Each shoulder and elbow of a school robot is held by a deep-set bolt, and the bolt needs a lid that looks like a big toy screw. We use 40 a year.

The lid sits on a flat face, free out to 65 mm from the bolt's axis. The bore in that face is 26 mm across with a 1 mm chamfer at its mouth. It widens to 28 mm between 18.5 and 22 mm below the face, with sloped sides that start from the bore at 18 and 23 mm, and the bolt's head lies 48 mm down.

Children will pick at the edge, so it must not come off in their fingers, and no loose small parts are allowed. A technician must be able to take it off with a thin blade, and put it back, without harming the painted arm. No glue or screws. There is no load beyond a child's hand.

The bore's groove invites a snap fit, and PA12 bends well enough to be snapped often. I print the cap in one piece, so nothing can work loose from it.

The head is 78 mm across and 15 high, with a 3 mm edge radius. A slot 12 wide and 7 deep across it makes the toy screw. The head lies close on the face, so small fingers find no grip. With an underside flat to its edge a blade would find none either, since the snapped-in cap lifts only 0.14 mm. So the rim has a notch in its underside at one end of the slot, 15 mm wide, 1 mm high and 6 mm deep. A blade pushed in there and raised by its handle presses on the arm only under the head, which covers the spot.

Behind it stands a hollow plug, 25.4 mm across and 22 long, split by three 2 mm cuts into six fingers. Barbs of 27.4 mm sit 18.7 mm down and spring into the 28 mm groove. Each finger bends 0.7 mm on the way in; at 2.6 mm thick and curved across, that strains its root by about 1.2%. The fingers thin towards their tips, which spreads the bending, and a lead-in cone starts them in the bore.

Barbs whose backs rise 1 mm in 0.5 mm would hold too hard for a blade: at a friction of 0.3 six fingers of about 8 N each would take 6 x 8 x 2.3 / 0.4 = 276 N to pull out, and at 0.5 they would lock. So the backs slope from 17.9 to 18.7 mm down, 1 mm in 0.8 mm, which brings the pull to 6 x 8 x 1.55 / 0.625 = 119 N, or some 60 N at the rim. A child's nail may get into the notch, but can't pull that hard. At a friction of 0.5 the pull is 6 x 8 x 1.75 / 0.375 = 224 N, or 112 N at the rim, and a levered blade still frees the cap.

The model, in FreeCAD:

```python
"""Joint cap. Six fingers snap into the bolt's bore; a blade in the rim's notch lifts it off."""

import FreeCAD as App
import Part
from FreeCAD import Vector

PLUG_PLAY = 0.3
ARM_BORE = 26
CAP_D, CAP_H, CAP_SLOT = 78, 15, (12, 7)
CAP_NOTCH = (15, 6, 1)  # for a blade, under the rim: wide, deep, high
CAP_FINGER = 18
CAP_BARB = 0.7


def turned(*corners):
    """Revolves (radius, z) corners about z."""
    points = [Vector(x, 0, z) for x, z in corners]
    face = Part.Face(Part.makePolygon(points + points[:1]))
    return face.revolve(Vector(0, 0, 0), Vector(0, 0, 1), 360)


def rim(shape, radius, z):
    """The circular edges of that radius at height z."""
    return [
        e for e in shape.Edges
        if isinstance(e.Curve, Part.Circle)
        and abs(e.Curve.Radius - radius) < 1e-4
        and abs(e.Curve.Center.z - z) < 1e-4
    ]


r, plug, barb, tip = CAP_D / 2, ARM_BORE / 2 - PLUG_PLAY, ARM_BORE / 2 + CAP_BARB, -CAP_FINGER - 4
cap = turned((0, CAP_H), (r, CAP_H), (r, 0), (plug, 0), (plug, 0.1 - CAP_FINGER), (barb, -0.7 - CAP_FINGER), (barb, tip + 2.5), (plug - 0.5, tip), (plug - 1.8, tip), (plug - 2.6, 0), (0, 0))
cap = cap.makeFillet(3, rim(cap, r, CAP_H))
cap = cap.makeFillet(1.5, rim(cap, plug - 2.6, 0))
for angle in (0, 60, 120):
    slot = Part.makeBox(2 * ARM_BORE, 2, -tip, Vector(-ARM_BORE, -1, tip))
    cap = cap.cut(slot.rotated(Vector(0, 0, 0), Vector(0, 0, 1), angle))
cap = cap.cut(Part.makeBox(CAP_SLOT[0], 2 * CAP_D, CAP_SLOT[1], Vector(-CAP_SLOT[0] / 2, -CAP_D, CAP_H - CAP_SLOT[1])))
cap = cap.cut(Part.makeBox(CAP_NOTCH[0], 2 * CAP_NOTCH[1], CAP_NOTCH[2], Vector(-CAP_NOTCH[0] / 2, -r - CAP_NOTCH[1], 0)))

result = cap.removeSplitter()
Part.show(result)
```
